This piece closes the floor, nose and tail of a tracked robot's hull, between two upright side plates 8 mm thick and 210 mm apart over their outer faces. With x rearward from the front axle and z up from the ground, the plates' edges run from x −50 to 622 and z 38 to 164, with 32 mm cuts at 45 degrees at both lower corners, the ends of each cut rounded to 4 mm; M4 threads sit mid-thickness in them, eight along the floor from x 16 at 77 mm pitch, one in each cut, and two up each end at z 92 and 138. It holds six M4 tray studs (x 105, 246, 480; 80 mm either side of centre), an 8 mm drain valve at x 570, and two M6 belt-tensioning screws in the tail (z 94, 86 mm either side) that pull 400 N each, and admits air at the tail for a 92 mm fan; 20 a year, for rain and rubble.

The hull must keep water out, so I want few seams. One sheet makes floor, nose and tail, and below its rim the only joints left are along the side plates, where sealant and screws close them.

5052-H32 folds without cracking. I take 3 mm, cut flat by laser and folded four times by 45 degrees, with a 4 mm inside radius. The sheet covers the plates' edges, so its width is the full 210 mm.

The 28 seam holes are 5 mm for M4 screws, which leaves room for the error of four folds. The tensioning screws pass 6.6 mm holes only 11 mm inside the side plates, so the tail wall hardly bends under 400 N.

Air enters through nine upright slots of 36 × 5 mm, together about 1,570 mm². They sit around z 116, high in the tail and away from puddles. The outer edges and slots get a 0.4 mm chamfer.

The model, in CadQuery:

```python
"""Hull tub."""

import math
import cadquery as cq

AXLE_Z = 94
SIDES = (-1, 1)  # left, right
HULL_Y = 105
SIDE_T = 8
TUB_T = 3
TUB_R = 4
NOSE_X, TAIL_X, FLOOR_Z, HULL_TOP, CHINE = -50, 622, 38, 164, 32  # inside of the tub
EDGE_BREAK = 0.4  # on the tub's outer edges and vents
FLOOR_SCREW_X, END_SCREW_Z = range(16, 600, 77), (92, 138)
SEAM_D = 5
DRAIN_AT, DRAIN_D = (570, 0), 8
STUD_X = (105, 246, 480)
STUD_Y = 80
STUD_D = 4
VENT_COUNT, VENT_PITCH, VENT_L, VENT_W, VENT_Z = 9, 12, 36, 5, 116
DRAW_Y = 86
CLEARANCE = {2: 2.4, 2.5: 2.9, 3: 3.4, 4: 4.5, 5: 5.5, 6: 6.6, 8: 9}

HULL_PROFILE = [(NOSE_X, HULL_TOP), (NOSE_X, FLOOR_Z + CHINE), (NOSE_X + CHINE, FLOOR_Z), (TAIL_X - CHINE, FLOOR_Z), (TAIL_X, FLOOR_Z + CHINE), (TAIL_X, HULL_TOP)]
STUDS = [(x, s * STUD_Y) for x in STUD_X for s in SIDES]
EDGE_Y = HULL_Y - SIDE_T / 2


def hull_block(profile, radius):
    """A block across the hull, its lower corners rounded."""
    return (
        cq.Workplane("XZ")
        .polyline(profile).close()
        .extrude(HULL_Y, both=True)
        .edges("|Y").edges("not >Z").fillet(radius)
    )


def tub_outside():
    corner = TUB_T * math.tan(math.radians(22.5))
    steps = [(-TUB_T, 0), (-TUB_T, -corner), (-corner, -TUB_T), (corner, -TUB_T), (TUB_T, -corner), (TUB_T, 0)]
    return [(x + u, z + v) for (x, z), (u, v) in zip(HULL_PROFILE, steps)]


part = (
    hull_block(tub_outside(), TUB_R + TUB_T)
    .edges(">Z or (not |Y)").chamfer(EDGE_BREAK)
    .cut(hull_block(HULL_PROFILE, TUB_R))
)

# The fan draws its air in here, through the tail.
vents = (
    cq.Workplane("YZ", origin=(TAIL_X + TUB_T, 0, VENT_Z))
    .rarray(VENT_PITCH, 1, VENT_COUNT, 1)
    .slot2D(VENT_L, VENT_W, 90)
    .extrude(-TUB_T)
)
vent_area = cq.selectors.BoxSelector(
    (TAIL_X, -VENT_COUNT * VENT_PITCH / 2, VENT_Z - VENT_L / 2 - 1),
    (TAIL_X + 2 * TUB_T, VENT_COUNT * VENT_PITCH / 2, VENT_Z + VENT_L / 2 + 1),
)
part = part.cut(vents).faces(">X").edges(vent_area).chamfer(EDGE_BREAK)

# Where the tub is screwed to a side: floor, chines, nose and tail.
floor = cq.Workplane("XY", origin=(0, 0, FLOOR_Z))
tail = cq.Workplane("YZ", origin=(TAIL_X + TUB_T, 0, 0))
part = (
    part.copyWorkplane(floor)
    .pushPoints([(x, s * EDGE_Y) for x in FLOOR_SCREW_X for s in SIDES])
    .hole(SEAM_D, TUB_T)
    .copyWorkplane(tail)
    .pushPoints([(s * EDGE_Y, z) for z in END_SCREW_Z for s in SIDES])
    .hole(SEAM_D)
)
for x, s in zip((NOSE_X, TAIL_X), SIDES):
    chine = cq.Plane(origin=(x - s * CHINE / 2, 0, FLOOR_Z + CHINE / 2), xDir=(0, 1, 0), normal=(-s, 0, 1))
    part = (
        part.copyWorkplane(cq.Workplane(chine))
        .pushPoints([(side * EDGE_Y, 0) for side in SIDES])
        .hole(SEAM_D, TUB_T)
    )

part = (
    part.copyWorkplane(tail)
    .pushPoints([(s * DRAW_Y, AXLE_Z) for s in SIDES])
    .hole(CLEARANCE[6], TUB_T)
    .copyWorkplane(floor)
    .pushPoints(STUDS)
    .hole(STUD_D, TUB_T)
    .copyWorkplane(floor)
    .pushPoints([DRAIN_AT])
    .hole(DRAIN_D, TUB_T)
)

result = part
```
